At 1,400 rpm this shaft drives a bevel pinion, with gear oil at its front end and wet air at its rear. Measured from the gear case's end face, plus toward the fan, it carries a pinion with an 11.02 mm shank, 12 mm long, and a 9 mm tip, 8 mm long, that seats at -35.4; a 20 mm seal at -22.5 to -15.5; a 20 mm bearing at -12.5 to -0.5, shimmed by 0.5 mm in front, that takes thrust both ways; a 60 mm long rotor with a 20 mm bore from 69; a 15 mm bearing at 149 to 160; a 15 mm seal at 162 to 169; and a fan from 172 with an 11 mm long hub and a 12 mm bore, flattened 5 mm off centre. A jam puts 1.05 kN sideways on the pinion at -42.6; build 20,000 a year.

Parts slide on from both ends, so the shaft is thickest in the middle, at 24 mm, and steps down each way. It is turned from C45 bar, with journals and seal lands ground. Grinding alone would leave the seal lands too soft: the bar has about 200 HB, and the seals want 45 HRC, about 420 HB, or their lips wear grooves and let oil into the motor. So both lands are induction hardened where the seals run, to at least 45 HRC and about 1 mm deep, before they are ground. The 9 mm bore lies 5.5 mm under the front land, so it stays soft and the pinion's knurled tip can bite into it. In a jam, 1.05 kN at 36 mm bends it by 38 Nm at the front bearing, or 48 MPa in 20 mm, which C45 bears easily. That bearing sits between the 24 mm shoulder and a circlip groove, so it holds thrust both ways. The seal lands are 19.95 and 14.95 mm, just under the bearing bores, so the bearings pass without scoring them. Cones of 20 degrees lead the seal lips on. The rotor's seat is 20.04 mm for a press fit, and a straight knurl on its middle 30 mm, drawn plain, grips the stamped bore. In the front end, an 11 mm bore centres the pinion and leaves a 4.5 mm wall behind the lead-in cone; a 9 mm bore behind it takes the tip. A flat on the 12 mm tail turns the fan, and a second groove takes its circlip.

The part in build123d (millimetres):

```python
"""Motor shaft."""

from math import asin, cos, degrees, radians, tan
from build123d import *

EDGE, LEAD_IN = 0.5, 20  # chamfer on turned edges, and the angle of the cones that seals are pushed over
SEAT, SHRINK = 0.01, 0.04  # a shaft's over size under a bearing (k6) and under a hub
SEAL_LAND = 0.05  # under size, so that a bearing passes without scoring the land; induction hardened to at least 45 HRC under the seals, then ground
CENTRES = 58
RISE = 7
MESH_ANGLE = degrees(asin(RISE / CENTRES))
LAY = (CENTRES * cos(radians(MESH_ANGLE)), RISE)  # axis of the bevel wheel that the pinion drives, from the gear unit's output shaft
INPUT_SEAL, REAR_SEAL = (20, 42, 7), (15, 26, 7)  # DIN 3760
FRONT_BEARING, REAR_BEARING = (20, 42, 12), (15, 35, 11)  # 6004 and 6202, greased for life
FRONT_SHIM = (30, 41.8, 0.5)
SHAFT_CLIP, FAN_CLIP, CLIP_PLAY = (19, 23.4, 1.2), (11.5, 15, 1), 0.1  # DIN 471, the bore is the groove
WAVE_WASHER = (27.5, 34.5, 2)
END = 125
PINION_MOUNT = 32
SHANK_D = 11
SHANK_L = 12
KNURL_D, KNURL_L = 9, 8  # the pinion's straight-knurled tip bites into this shaft's bore at any angle; drawn plain
FRONT_Z, FRONT_CLIP_Z = -FRONT_SHIM[2], -FRONT_BEARING[2] - 2 * FRONT_SHIM[2]
CORE_Z = 69
CORE_L = 60
ROTOR_BORE = 20
SHAFT_Z, SHAFT_D, TAIL_D = LAY[0] + PINION_MOUNT - END, 24, 19
REAR_Z = 149
REAR_SEAT_Z = REAR_Z + REAR_BEARING[2] + WAVE_WASHER[2]
FAN_Z = 172
FAN_HUB_L = 11
FAN_BORE = 12
FAN_FLAT = 5
FAN_CLIP_Z, SHAFT_TAIL = FAN_Z + FAN_HUB_L + 0.2, FAN_Z + FAN_HUB_L + 3
ROTOR_END = CORE_Z + CORE_L + 2
MOTOR_SHAFT = (SHAFT_Z, [(INPUT_SEAL[0] - SEAL_LAND, FRONT_CLIP_Z), (FRONT_BEARING[0] + SEAT, FRONT_Z), (SHAFT_D, CORE_Z), (ROTOR_BORE + SHRINK, ROTOR_END), (TAIL_D, REAR_Z),
                         (REAR_BEARING[0] + SEAT, REAR_SEAT_Z), (REAR_SEAL[0] - SEAL_LAND, FAN_Z), (FAN_BORE, SHAFT_TAIL)], EDGE, {SHAFT_Z: 2.3, ROTOR_END: 1, FAN_Z: 1.9})  # DIN 3760
CUT = Mode.SUBTRACT


def level(z):
    return Plane.XY.offset(z)


def patch(x0, x1, y0, y1, mode=Mode.ADD):
    with Locations(((x0 + x1) / 2, (y0 + y1) / 2)):
        Rectangle(abs(x1 - x0), abs(y1 - y0), mode=mode)


def turned(profile, mode=Mode.ADD):
    """Revolves an outline of (diameter, z) about Z."""
    with BuildSketch(Plane.XZ) as section:
        Polygon(*[(d / 2, z) for d, z in profile])
    revolve(section.sketch, Axis.Z, mode=mode)


def tapered(sketch, z0, z1, angle=0, mode=Mode.ADD, plane=Plane.XY, round_off=0):
    """Extrudes a sketch from z0 to z1; it narrows by the draft angle on the way."""
    bodies = []
    for face in sketch.faces():
        with BuildPart() as body:
            extrude(level(z0) * face, z1 - z0, dir=(0, 0, 1))
            if angle:
                draft(body.faces().filter_by(Plane.XY, reverse=True), Plane((0, 0, z0), z_dir=(0, 0, z1 - z0)), angle)
            if round_off:
                fillet(body.edges().group_by(Axis.Z)[-(z1 > z0)], round_off)
        bodies.append(plane * body.part)
    add(bodies, mode=mode)


def disc(d, z0, z1, at=((0, 0),), angle=0, mode=Mode.ADD, plane=Plane.XY):
    """Round bosses or holes from z0 to z1."""
    with BuildSketch() as section:
        with Locations(*at):
            Circle(d / 2)
    tapered(section.sketch, z0, z1, angle, mode, plane)


def seat(d, mouth, floor, at=((0, 0),), plane=Plane.XY):
    """A bored seat with a lead-in."""
    disc(d, mouth, floor, at, mode=CUT, plane=plane)
    disc(d + 2 * EDGE, mouth, mouth + (1 if floor > mouth else -1), at, 45, CUT, plane)


def stepped(z, steps, edge=EDGE, cones=()):
    """The outline of a shaft with its ends and shoulders chamfered, or led in by a cone."""
    def corner(at, rise):
        if at in cones and rise > 0:
            return cones[at], cones[at] / 2 / tan(radians(LEAD_IN))
        return (2 * edge, edge) if rise > 3 * edge else (0, 0)

    sizes, outline = [0, *[d for d, _ in steps], 0], []
    for (d, end), before, after in zip(steps, sizes, sizes[2:]):
        first, last = corner(z, d - before), corner(end, d - after)
        outline += dict.fromkeys([(d - first[0], z), (d, z + first[1]), (d, end - last[1]), (d - last[0], end)])
        z = end
    return outline


def shaft(outline):
    turned([(0, outline[0][1]), *outline, (0, outline[-1][1])])


def groove(root, z, wide):
    turned([(root, z), (root + 10, z), (root + 10, z + wide), (root, z + wide)], CUT)


SHAFT_GROOVES = [(SHAFT_CLIP, FRONT_CLIP_Z - SHAFT_CLIP[2]), (FAN_CLIP, FAN_CLIP_Z - CLIP_PLAY)]

with BuildPart() as spindle:
    shaft(stepped(*MOTOR_SHAFT))
    for (root, _, thick), z in SHAFT_GROOVES:
        groove(root, z, thick + CLIP_PLAY)
    seat(SHANK_D, SHAFT_Z, SHAFT_Z + SHANK_L)
    disc(SHANK_D - 0.3, SHAFT_Z, SHAFT_Z + SHANK_L + 0.6, mode=CUT)
    disc(KNURL_D, SHAFT_Z, SHAFT_Z + SHANK_L + KNURL_L + 1, mode=CUT)
    with BuildSketch() as flat:
        patch(FAN_FLAT, FAN_BORE, -FAN_BORE, FAN_BORE)
    tapered(flat.sketch, FAN_Z, SHAFT_TAIL, mode=CUT)

result = spindle.part
```
